This part sits on a centrifuge's motor shaft and carries the removable rotor yoke at 4,500 rpm. Heights are from the underside of the seated yoke.

- Shaft: 13.98 mm, its end at +16, with a 5 mm cross hole at +10.5. The motor's 60 mm nose ends at −34.
- A 5 x 40 mm pin through that hole drives the yoke with 1.2 N m.
- Yoke: 28 mm thick. Its bore is 36 mm at the underside and narrows by 20 degrees a side. A slot 5.2 wide and 14 deep takes the pin.
- The yoke must centre itself and lift off by hand.
- An M10 nut with 12 mm of thread presses on the yoke's top through a disc spring, tightened to 5 N m. It must not start if the yoke rests on the pin.
- Cold, condensate, 70% ethanol.
- 600 a year.

Shaft, yoke and nut share one axis, so the part is turned, and its taper is ground to run true. 17-4PH stands the wet chamber and is strong enough for a thread that is used at every rotor change.

The 14 mm bore is 40 mm deep. Its bottom rests on the shaft's end, which sets the height and brings the cross holes into line; the lower end then clears the motor's nose by 10 mm.

The taper lets go because tan 20° = 0.36 is more than the friction, some 0.2. It ends 2 mm below the yoke's top, so the nut presses on the yoke and never on the cone.

A yoke that rests on the pin has its top at 13 + 28 = 41 mm. The stud ends at 40, out of the nut's reach.

Below the thread is a 7.8 mm relief. The nut pulls about 5 / (0.2 x 0.010) = 2,500 N, which is 52 MPa there.

The part in CadQuery (millimetres):

```python
"""Drive cone. Its z starts at its lower end, 24 mm below the underside of the seated yoke.

The constants in _Z and _TOP are heights above the bench, where the yoke's underside is at 202.
"""

from math import radians, tan
import cadquery as cq

SHAFT_D = 14
CONE_Z, CONE_D, TAPER, CONE_BORE = 178, 36, 20, 40  # steep enough to let go of the yoke
STUD_D, STUD_TOP, DRIVE_PIN_D, DRIVE_PIN_Z = 10, 242, 5, 212.5  # a yoke that misses its slot stands on the pin above the stud's end, so the nut can't start
YOKE_Z = 202
YOKE_T = 28
YOKE_TOP = YOKE_Z + YOKE_T


def cone_radius(z):
    return CONE_D / 2 - (z - YOKE_Z) * tan(radians(TAPER))


def cone_profile():
    seat, r = YOKE_TOP - 2, STUD_D / 2
    points = [(0, CONE_Z), (CONE_D / 2, CONE_Z), (CONE_D / 2, YOKE_Z), (cone_radius(seat), seat), (r - 1.1, seat), (r - 1.1, seat + 2.65),
              (r, seat + 2.65), (r, STUD_TOP - 1), (r - 1, STUD_TOP), (0, STUD_TOP)]
    return [(r, z - CONE_Z) for r, z in points]


shaft_bore = cq.Workplane("XY").circle(SHAFT_D / 2).extrude(CONE_BORE)
pin_hole = (
    cq.Workplane("YZ", origin=(0, 0, DRIVE_PIN_Z - CONE_Z))
    .circle(DRIVE_PIN_D / 2)
    .extrude(CONE_D, both=True)
)

cone = (
    cq.Workplane("XZ")
    .polyline(cone_profile())
    .close()
    .revolve(360, (0, 0, 0), (0, 1, 0))
    .cut(shaft_bore)
    .cut(pin_hole)
)

result = cone
```
